A harvester head hangs from its rotator by a hollow, hooked link. This part closes the link's outer side, from the rotator's seat round the back to the tilt pin.

Positions are (up, back) from the tilt pin's axis, in mm:
- Its outer face runs through the corners (652, -89), (652, 232), (180, 232) and (-35, 39).
- At the first point it meets the flat of the rotator's seat. At the last it lies against a hub of 88 mm diameter round the pin.
- It fits between two side plates, 76 mm apart. They are 12 mm thick and as deep as the link.
- Bending moment in the link: up to 9.2 kNm, where the link is 118 mm deep over its outer faces. Shocks may double it.
- Outdoor use; 150 a year.

The strap is one flange of a box beam, and shares the moment with the side plates. In 8 mm plate the two flanges are 110 mm apart between centres. They give 3.68 million mm⁴ and the sides 3.29, together 6.97. At the outer face, 59 mm from the middle, 9.2 kNm makes 78 MPa. A doubled shock gives 156 MPa, well below the 355 MPa of S355. With 6 mm it would reach 177 MPa, so the moment alone would allow that too. I keep 8 mm as a margin for the welded seams, which tire at a far lower stress than plain plate.

I cut a plain strip by laser and bend it twice on the brake, by 90° and 42°. That keeps cross welds out of the two corners, where a flange made of three pieces would have them. The inside radius is 14 mm, about 1.7 thicknesses, which the plate takes without cracking. The last flat runs tangent to the hub, so the force enters it without a step.

CAD program (build123d, mm):

```python
"""Outer strap. x points up, y backward and z across the link; the tilt pin's axis is at TILT_PIVOT, not at the origin."""

import math
from build123d import *

PLATE = 12
LIGHT = 8
BEND = 1.7  # inside radius, in thicknesses
TILT_PIVOT = (583, 266)
LINK_HALF = 50
LINK_BACK = 498
LINK_TOP = 1235
ROTATOR_Z = 105
NOSE_FLAT = 72
LINK_FOOT = 52
LINK_SLANT = 42


def polar(r, angle, about=(0, 0)):
    return (about[0] + r * math.cos(math.radians(angle)), about[1] + r * math.sin(math.radians(angle)))


def rounded(corners, closed):
    """Lines and arcs through the corners."""
    spots, count, marks = [Vector(*c[:2]) for c in corners], len(corners), []
    for k, here in enumerate(spots):
        radius = corners[k][2] if len(corners[k]) > 2 and (closed or 0 < k < count - 1) else 0
        if not radius:
            marks.append((here, None, here))
            continue
        back, on = (spots[k - 1] - here).normalized(), (spots[(k + 1) % count] - here).normalized()
        half = math.radians(back.get_angle(on)) / 2
        leg = radius / math.tan(half)
        marks.append((here + back * leg, here + (back + on).normalized() * (radius / math.sin(half) - radius), here + on * leg))
    edges = []
    for k, (start, middle, end) in enumerate(marks):
        if middle is not None:
            edges.append(Edge.make_three_point_arc(start, middle, end))
        if (closed or k < count - 1) and (marks[(k + 1) % count][0] - end).length > 1e-6:
            edges.append(Edge.make_line(end, marks[(k + 1) % count][0]))
    return edges


def filled(edges, plane):
    face = Face(Wire(edges))
    with BuildSketch(plane) as sketch:
        add(face if face.normal_at().Z > 0 else -face)
    return sketch.sketch


def strip(path, t, plane=Plane.XY, radius=None):
    """The section of a bent plate: path is one face, and the metal lies to its left."""
    spots = [Vector(*p[:2]) for p in path]
    ways = [(b - a).normalized() for a, b in zip(spots, spots[1:])]
    radius, near, far = radius or round(BEND * t), [], []
    for spot, came, goes in zip(spots, ways[:1] + ways, ways + ways[-1:]):
        left = came.cross(goes).Z > 0
        across = Vector(-came.Y - goes.Y, came.X + goes.X) * (t / (1 + came.dot(goes)))
        near.append((spot.X, spot.Y, radius + t * left))
        far.append((spot.X + across.X, spot.Y + across.Y, radius + t * (not left)))
    ends = [Edge.make_line(near[k][:2], far[k][:2]) for k in (0, -1)]
    return filled(rounded(near, False) + rounded(far, False) + ends, plane)


def on_slant(across, along):
    """A place in (x, y), measured from the tilt pin's axis across and along the slope of the strap's last flat."""
    return polar(along, LINK_SLANT, polar(across, LINK_SLANT + 90, TILT_PIVOT))


def slant_to(across, z):
    return on_slant(across, (z - on_slant(across, 0)[1]) / math.sin(math.radians(LINK_SLANT)))


NOSE_Z = ROTATOR_Z + NOSE_FLAT
LINK_OUTER = [(LINK_TOP, NOSE_Z), (LINK_TOP, LINK_BACK), slant_to(LINK_FOOT, LINK_BACK), on_slant(LINK_FOOT, 0)]
STRAP_W = 2 * (LINK_HALF - PLATE)
path = LINK_OUTER
t = LIGHT
length = STRAP_W

with BuildPart() as piece:
    extrude(strip(path, t), length)

result = piece.part
```
